We need a roller that squeezes six silicone tubes shut against a curved track, three rollers to a pump.

Take the pump shaft's axis as datum. The track's radius is 10.5 mm, the roller's axis lies 6.3 mm out, and the gap left for the flattened tubes is 0.7 mm. The tubes lie 3.8 mm apart and flatten to about 3 mm wide. The discs at the roller's ends have their inner faces 24 mm apart.

It turns on two ball bearings, 2 x 5 x 2.5 mm, with a 3 mm hole in each shield. The pin through them is 2.6 mm thick between the bearings. Together the tubes press with about 60 N, and the roller turns at 28 rpm in damp air at 37 °C. Volume is 1,200 a year.

Track, gap and axis set the diameter: 2 x (10.5 - 0.7 - 6.3) = 7 mm. A length of 23.6 mm covers the six flattened tubes, about 22 mm, and leaves 0.2 mm to each disc.

A 4.2 mm bore clears the 2.6 mm pin and leaves a shoulder behind each bearing that touches only its outer ring. The seats are 4.99 mm, a light press, and as deep as the bearings are wide. The wall over them is 1 mm.

As a beam on its bearings the roller bends by about 0.001 mm under 60 N, so steel would gain nothing. I use 6061 aluminium, turned from bar. Chamfers of 0.2 mm take the sharp edge off the ends and lead the bearings in.

The model, in build123d:

```python
"""Roller. z is its own axis, 6.3 mm out from the pump shaft's, and z = 0 is one end."""

from build123d import *

ON_FLOOR = (Align.CENTER, Align.CENTER, Align.MIN)
RUN_PLAY = 0.2
ROLLER_D = 7
ROLLER_BORE = 4.2
CAGE_L = 28
DISC_T = 2
ROLLER_L = CAGE_L - 2 * (DISC_T + RUN_PLAY)
ROLLER_BEARING = (2, 5, 2.5, 2.6, 3)
ROLLER_SEAT = ROLLER_BEARING[1] - 0.01

with BuildPart() as roller:
    Cylinder(ROLLER_D / 2, ROLLER_L, align=ON_FLOOR)
    with Locations(Plane.XY.offset(ROLLER_L), -Plane.XY):
        CounterBoreHole(ROLLER_BORE / 2, ROLLER_SEAT / 2, ROLLER_BEARING[2])
    chamfer(roller.edges().filter_by(GeomType.CIRCLE).filter_by(lambda edge: edge.center().Z < 0.01 or edge.center().Z > ROLLER_L - 0.01), RUN_PLAY)

result = roller.part
```
